Three equal posts carry a plate above the chassis of a robot's outer arm. A long shaft runs through one nut in the chassis and another in the plate, so the posts must keep the two in line and parallel.

The chassis's top face is the datum; the plate's underside lies 74 mm above it. Both faces have sockets for each post, 10 mm in diameter and 3 mm deep, rims chamfered 0.5 mm. In each chassis socket is an M6 thread that ends 20 mm below the datum; the plate has a 6.6 mm hole above. The posts stand 52 mm from the shaft, two of them on opposite sides of it and the third midway between these. Keep within 12 mm of each post's axis.

When the shaft runs into its end stop, it pushes the plate down with an estimated 3 kN. Dry, inside a cover. 300 a year.

The shaft lies on the line between two of the posts, so those two take the whole blow, 1.5 kN each. With a 14 mm body, the shoulder bears on a ring from 14 down to the socket's 11 mm chamfer, 59 mm². That adds 25 MPa to the pressure from clamping, which 6061-T6 bears.

Each post is turned from bar, with the same spigot at both ends, so it cannot go in upside down. The spigots are 9.96 mm in 10 mm sockets, which centres the plate to a few hundredths. They are 2.7 mm long and stay clear of the socket floors, so only the shoulders, 74 mm apart, set the height.

A 6.6 mm bore runs right through. One long M6 screw per post then clamps plate, post and chassis together from above, and the post needs no thread of its own.

The model, in CadQuery:

```python
"""Pillar."""

import math
import cadquery as cq

DECK_Z = 308
NUT_PLATE_Z = 382
CLEAR = {3: 3.4, 4: 4.5, 5: 5.5, 6: 6.6, 8: 9}  # ISO 273 medium
PLAY = 0.04
LEAD_IN = 0.5
PILLAR_D = 14
PILLAR_SPIGOT = (10, 3)


def broken(corners):
    """A turned outline (r, z); a third number is that corner's chamfer."""
    points = []
    for k, corner in enumerate(corners):
        if len(corner) == 2:
            points.append(corner)
            continue
        for other in (corners[k - 1], corners[(k + 1) % len(corners)]):
            share = corner[2] / math.dist(corner[:2], other[:2])
            points.append((corner[0] + (other[0] - corner[0]) * share, corner[1] + (other[1] - corner[1]) * share))
    return points


def pillar_outline():
    (d, deep), high = PILLAR_SPIGOT, NUT_PLATE_Z - DECK_Z
    r, end = (d - PLAY) / 2, deep - 0.3
    return [(CLEAR[6] / 2, -end), (r, -end, LEAD_IN), (r, 0), (PILLAR_D / 2, 0), (PILLAR_D / 2, high), (r, high),
            (r, high + end, LEAD_IN), (CLEAR[6] / 2, high + end)]


corners = pillar_outline()

result = cq.Workplane("XZ").polyline(broken(corners)).close().revolve(360, (0, 0, 0), (0, 1, 0))
```
